**Background:** a drone's landing gear has two parallel legs on each side, 162 mm apart. Panels between them keep the legs from racking when a skid catches the ground.

**Requirements**
- Each panel meets four clamps with M4 threads. From its centre these lie at (±81, ±37) mm, on one flat plane.
- Clamp faces are 12 mm wide.
- Load: a couple of 50 N m in the panel's plane at each end, both in the same sense.
- Rotor wash and wind should pass through.
- As light as is reasonable; the aircraft is short of mass.
- Outdoor use, with hands and straps near the edges.
- 240 a year.

The two couples add up to a shear of 100 N m / 0.162 m = 617 N across the panel. A lattice carries that with little metal and lets air through, so I cut one from 3 mm 6061 sheet, 200 × 88 mm.

Two 13 mm rails hold the screws. Each couple gives 50 / 0.074 = 676 N along a rail, 27 MPa beside the 4.5 mm hole. Between 6 mm uprights, two crossed 6 mm bars take the shear: about 600 N each, 33 MPa.

The end windows have no diagonals, so the rails bend there. At the inner edge of a window this gives about 100 MPa with the axial load, against 276 MPa yield. That is the governing place and the reason why the rails are wider than the bars.

Laser cutting makes all windows in one pass. Inside corners have 2 mm radii and outer ones 5 mm; tumbling takes off the sharp edges.

The part in CadQuery (millimetres):

```python
"""Lattice brace."""

import math
import cadquery as cq

CLEAR = {3: 3.4, 4: 4.5, 5: 5.5, 6: 6.6, 8: 9}  # ISO 273 medium holes
LEG_Y = 81
BRACE_T = 3
BRACE_L = 200
BRACE_H = 88
BRACE_PITCH, BRACE_RAIL, BRACE_BAR, BRACE_BAY = 74, 13, 6, 104


def make_lattice_brace():
    high = BRACE_H / 2 - BRACE_RAIL

    windows = cq.Workplane("XY").rect(BRACE_BAY, 2 * high).extrude(BRACE_T)
    angle = math.degrees(math.atan2(high, BRACE_BAY / 2))
    bar = cq.Workplane("XY").rect(BRACE_L, BRACE_BAR).extrude(BRACE_T)
    for turn in (-angle, angle):
        windows = windows.cut(bar.rotate((0, 0, 0), (0, 0, 1), turn))

    inner = BRACE_BAY / 2 + BRACE_BAR
    outer = BRACE_L / 2 - BRACE_BAR
    sides = (
        cq.Workplane("XY")
        .rarray(inner + outer, 1, 2, 1)
        .rect(outer - inner, 2 * high)
        .extrude(BRACE_T)
    )
    windows = windows.union(sides).edges("|Z").fillet(2)

    return (
        cq.Workplane("XY")
        .rect(BRACE_L, BRACE_H)
        .extrude(BRACE_T)
        .edges("|Z")
        .fillet(5)
        .faces(">Z")
        .workplane(origin=(0, 0, 0))
        .rarray(2 * LEG_Y, BRACE_PITCH, 2, 2)
        .hole(CLEAR[4])
        .cut(windows)
    )


result = make_lattice_brace()
```
